Users of a small linear stage want to clamp position switches beside the travel and shift them by hand. This part carries them.

Datum: the frame's side face, x from the frame's motor end, heights from its base.
- Frame side: flat, 150 mm long, 15 mm high. Three M2 threads, 3.2 mm deep, at x = 25, 75 and 125, height 10.
- Fixing screws: countersunk M2 x 4, head 4.48 mm across.
- Switches: held by M3 square nuts to DIN 562, 5.5 mm wide and 1.8 mm thick, at any place from x = 0 to 150.
- Neighbouring housings beyond both frame ends lie 0.2 mm behind the side face.
- Room: 8 mm out from the side face, heights 0 to 15, x from −10 to 160.
- Load: small switches and their nuts' tightening.
- Indoors, dry. 500 a year.

A nut that slides anywhere and can't turn calls for one constant section, so this is an extruded C in 6063-T6, sawn to 161 mm and left bare.

The inside is 5.9 mm high and 2.0 deep. The 5.5 x 1.8 nut slides in it but can't rotate. The slot's mouth is 3.4 mm, so the lips, 0.9 mm thick, cover 1.05 mm of a centred nut on each side. A 4.8 mm mouth would let the fixing screws' heads through, but wouldn't surely hold the nut: DIN 562 lets the nut be 5.2 mm wide, and such a nut, pushed against one wall, would miss the other lip by 0.15 mm and tilt as its screw is tightened. The 3.4 mm mouth leaves even that nut 0.55 mm under the lip.

The 4.48 mm screw heads go in through a 4.8 mm hole in the lips over each screw; a nut that stands there is still held by its corners. The heads sink into countersinks in the 1.6 mm back, and nuts pass over them. An M2 x 4 screw then has 2.4 mm in the frame's thread.

The section is 9.5 mm high and stands 4.5 mm out. It overhangs the frame by 6 mm at the motor end and 5 mm at the other, where the housings' 0.2 mm setback keeps it clear.

The model, in build123d:

```python
"""Sensor rail.

x runs from its own end, 6 mm before the frame's motor end; z = 0 is its middle, 10 mm above the frame's base. The frame's side face is y = 0, and the rail stands out toward -y.
"""

from math import radians, tan
from build123d import *

CLEAR = {1.6: 1.8, 2: 2.2, 2.5: 2.9, 3: 3.4}
DRILL_POINT = tan(radians(31))  # height of a 118 degree point over its radius
SENSOR_X = -6
SENSOR_L = 161
SENSOR_H, SENSOR_T, SENSOR_BACK, SENSOR_LIP, SENSOR_WALL, SENSOR_SLOT = 9.5, 4.5, 1.6, 0.9, 1.8, 3.4  # both lips hold even a 5.2 wide nut
SENSOR_SCREWS = (25, 75, 125)
SENSOR_CSK_D = 4.5
SENSOR_WAY_D = 4.8  # lets each screw's head through the lips


def across(x):
    """A sketch plane square to the axis: its coordinates are y and z."""
    return Plane.YZ.offset(x)


def side_face(y, way, spots):
    """Places at (x, z) on a face that looks sideways."""
    return [Plane((x, y, z), x_dir=(1, 0, 0), z_dir=(0, way, 0)).location for x, z in spots]


def turned(outline, axis=Axis.X):
    """A solid of revolution from (along, radius) points."""
    with BuildPart() as part:
        with BuildSketch(Plane.XZ):
            Polygon(*(outline if axis == Axis.X else [(r, z) for z, r in outline]), align=None)
        revolve(axis=axis)
    return part.part


def hole(places, d, depth, point=False, mouth=0):
    """Sinks a hole at each place: flat or with a drill's point, and countersunk to the diameter mouth."""
    r, sink = d / 2, max(mouth - d, 0) / 2
    lip = [(0, r + sink), (-sink, r)] if sink else [(0, r)]
    cutter = turned([(0, 0), *lip, (-depth, r), (-depth - point * r * DRILL_POINT, 0)], Axis.Z)
    with Locations(*places):
        add(cutter, mode=Mode.SUBTRACT)


def sensor_rail_section():
    """A C section in (y, z), its back on y = 0 and its slot toward -y."""
    half = [(0, SENSOR_H / 2), (-SENSOR_T + 0.4, SENSOR_H / 2), (-SENSOR_T, SENSOR_H / 2 - 0.4), (-SENSOR_T, SENSOR_SLOT / 2), (SENSOR_LIP - SENSOR_T, SENSOR_SLOT / 2),
            (SENSOR_LIP - SENSOR_T, SENSOR_H / 2 - SENSOR_WALL), (-SENSOR_BACK, SENSOR_H / 2 - SENSOR_WALL)]
    return [*half, *[(y, -z) for y, z in reversed(half)]]


with BuildPart() as rail:
    with BuildSketch(across(0)):
        Polygon(*sensor_rail_section(), align=None)
    extrude(amount=SENSOR_L)
    screws = [(x - SENSOR_X, 0) for x in SENSOR_SCREWS]
    hole(side_face(-SENSOR_BACK, -1, screws), CLEAR[2], SENSOR_BACK, mouth=SENSOR_CSK_D)
    hole(side_face(-SENSOR_T, -1, screws), SENSOR_WAY_D, SENSOR_LIP)

result = rail.part
```
